- Closes the lower end of a vertical slide's housing, stops the slide at the end of its travel and holds the lower edge of the front cover.
- Datum: middle of the housing's back face; x sideways, y forward.
- Housing: a channel 96 mm wide and 53 mm deep, with M3 screw ports at x ±43.5, y 6 and 46.5.
- Front cover: inner side walls at x ±37, inner face at y 62, hollowed in an arc to y 65 between x ±22. It runs down over this part and takes M3 screws from the front at x ±26, 4 mm below the housing's end.
- Buffer: M4 stud, 6 mm long, at x −33.5, y 27.
- Stop load: about 190 N on the buffer.
- Splashes from below.
- 300 a year.

The cover's screws enter the edge of this part, so it has to be a plate thick enough for M3 threads there. I mill it 8 mm thick from 6061, which puts those threads on its mid-plane and gives the buffer's 6 mm stud full thread.

The outline follows the housing, then steps in to a nose 73.4 mm wide that fills the cover with 0.3 mm each side. Its front has a flat land at y 62 for the cover's screws and an arc between them, 0.5 mm short of the hollow. The inside corners have a 4.2 mm radius, so an ordinary cutter can go round.

Four countersunk M3 × 16 screws hold it from below, flush for wiping. The buffer sits 10 mm from the line of two of them. Taken as a strip 20 mm wide between those screws, 40.5 mm apart, less the 4 mm hole for the stud, the plate sees 190 × 40.5/4/171 = 11 MPa.

The part in CadQuery (millimetres):

```python
"""Bottom cap."""

import cadquery as cq

PITCH = 0.5  # of M3
CLEARANCE = 3.4
SUNK_HEAD = 6.72
STUD_D = 4  # of a buffer or a spring post
HEAD_HALF, HEAD_D, HEAD_END = 48, 53, 8
HEAD_PORTS = [(43.5, 6), (43.5, 46.5)]
COVER_HALF = 39
COVER_LAND = 62
COVER_T, COVER_HOLLOW, COVER_SCREW_Y = 2, (22, 65), 26
COVER_SCREW_D, COVER_SCREW_L, COVER_SCREW_GRIP = 3, 8, 3
Z_BUFFER_Y = -33.5
Z_SENSOR_Z = 27
BOTH = (1, -1)


def head_outline(back):
    """An end plate of the head; its nose carries the crowned cover."""
    nose = COVER_HALF - COVER_T - 0.3
    plate = (
        cq.Workplane("XY")
        .polyline([
            (-HEAD_HALF, back), (HEAD_HALF, back), (HEAD_HALF, HEAD_D), (nose, HEAD_D),
            (nose, COVER_LAND), (-nose, COVER_LAND), (-nose, HEAD_D), (-HEAD_HALF, HEAD_D),
        ])
        .close()
        .extrude(HEAD_END)
    )
    plate = (
        plate.edges("|Z")
        .filter(lambda e: abs(e.Center().x) < nose + 1 and back + 1 < e.Center().y < COVER_LAND - 1)
        .fillet(4.2)  # round inside corners
    )
    plate = (
        plate.edges("|Z")
        .filter(lambda e: abs(e.Center().x) > HEAD_HALF - 1 or e.Center().y > COVER_LAND - 1)
        .fillet(2)
    )
    crown = (
        cq.Workplane("XY")
        .moveTo(2 - COVER_HOLLOW[0], COVER_LAND)
        .threePointArc((0, COVER_HOLLOW[1] - 0.5), (COVER_HOLLOW[0] - 2, COVER_LAND))
        .close()
        .extrude(HEAD_END)
    )
    return plate.union(crown)


def cover_thread():
    """A blind thread, 2 pitches past the tip of the screw and drilled 3 more."""
    r = COVER_SCREW_D / 2
    drill = (COVER_SCREW_D - PITCH) / 2
    end = COVER_SCREW_GRIP - COVER_SCREW_L - 2 * PITCH
    bottom = end - 3 * PITCH
    return (
        cq.Workplane("XY", origin=(COVER_SCREW_Y, COVER_LAND, HEAD_END / 2))
        .polyline([(0, 0), (r, 0), (r, end), (drill, end), (drill, bottom), (0, bottom - 0.6 * drill)])
        .close()
        .revolve(360, (0, 0), (0, 1))
    )


cap = head_outline(0)

# countersunk screws from below
cap = (
    cap.copyWorkplane(cq.Workplane("YX"))
    .pushPoints([(y, s * x) for x, y in HEAD_PORTS for s in BOTH])
    .cskHole(CLEARANCE, SUNK_HEAD, 90)
)

# the buffer's stud
cap = (
    cap.copyWorkplane(cq.Workplane("XY", origin=(0, 0, HEAD_END)))
    .pushPoints([(Z_BUFFER_Y, Z_SENSOR_Z)])
    .hole(STUD_D)
)

# the cover's screws
thread = cover_thread()
cap = cap.cut(thread).cut(thread.mirror("YZ"))

result = cap
```
